Two power converters in a drone each lose 20 W, and most of that arrives at the top of an aluminium rail, 60 mm long and 6 mm wide, with two M3 threads 54 mm apart on its midline. Design the part that passes this heat to air of up to 50 °C, which a rotor draws down past the rail. Measured from the rail's midline, a housing wall stands 13.3 mm inboard, and blade tips sweep past 4.8 mm outboard, about 8 mm above the rail's top. Leads cross 32 mm above it. The yearly need is 200.

Twenty watts in so narrow a gap call for many thin fins. I use 24 fins, 0.5 mm thick at 2 mm pitch, 12 mm deep and 25 mm high, which give 24 × 2 × 12 × 25 = 14,400 mm² of side face. A cutter for the 1.5 mm gaps would have to reach 25 mm deep, about 17 times its width, so the fins are skived up from the bar. Soft 6063 suits that and conducts well.

The pad is 60 × 15 × 4 mm. It covers the whole rail and reaches 12 mm inboard of the midline, 1.3 mm short of the housing. The fins stop at the midline, 3 mm inside the pad's outer edge, and so keep the full 4.8 mm from the blade tips. They also end short of the two 3.4 mm screw holes, so that the heads seat on the pad. Thermal paste fills the joint.

The part in FreeCAD (millimetres):

```python
"""Deck sink. Screwed in thermal paste to the rail of a converter's heat sink. It stands between housing and blade tips, where the front rotor draws air down through its skived fins"""

import FreeCAD as App
import Part
from FreeCAD import Vector

M3_CLEAR = 3.4
RAIL_T = 6
DECK_SINK, DECK_SINK_SCREWS = (60, 15, 4), 54
DECK_FINS, DECK_FIN_PITCH, DECK_FIN = 24, 2, (0.5, 12, 25)


def pair(*points):
    """Each point and its mirror image across the middle, left first."""
    return [(side * x, y) for x, y in points for side in (-1, 1)]


front = RAIL_T / 2 - DECK_SINK[1]
sink = Part.makeBox(*DECK_SINK, Vector(-DECK_SINK[0] / 2, front, 0))

fins = []
for i in range(DECK_FINS):
    x = (i - (DECK_FINS - 1) / 2) * DECK_FIN_PITCH
    fins.append(Part.makeBox(*DECK_FIN, Vector(x - DECK_FIN[0] / 2, front, DECK_SINK[2])))
sink = sink.multiFuse(fins).removeSplitter()

for x, y in pair((DECK_SINK_SCREWS / 2, 0)):
    sink = sink.cut(Part.makeCylinder(M3_CLEAR / 2, DECK_SINK[2] + 2, Vector(x, y, -1)))

result = sink
Part.show(result)
```
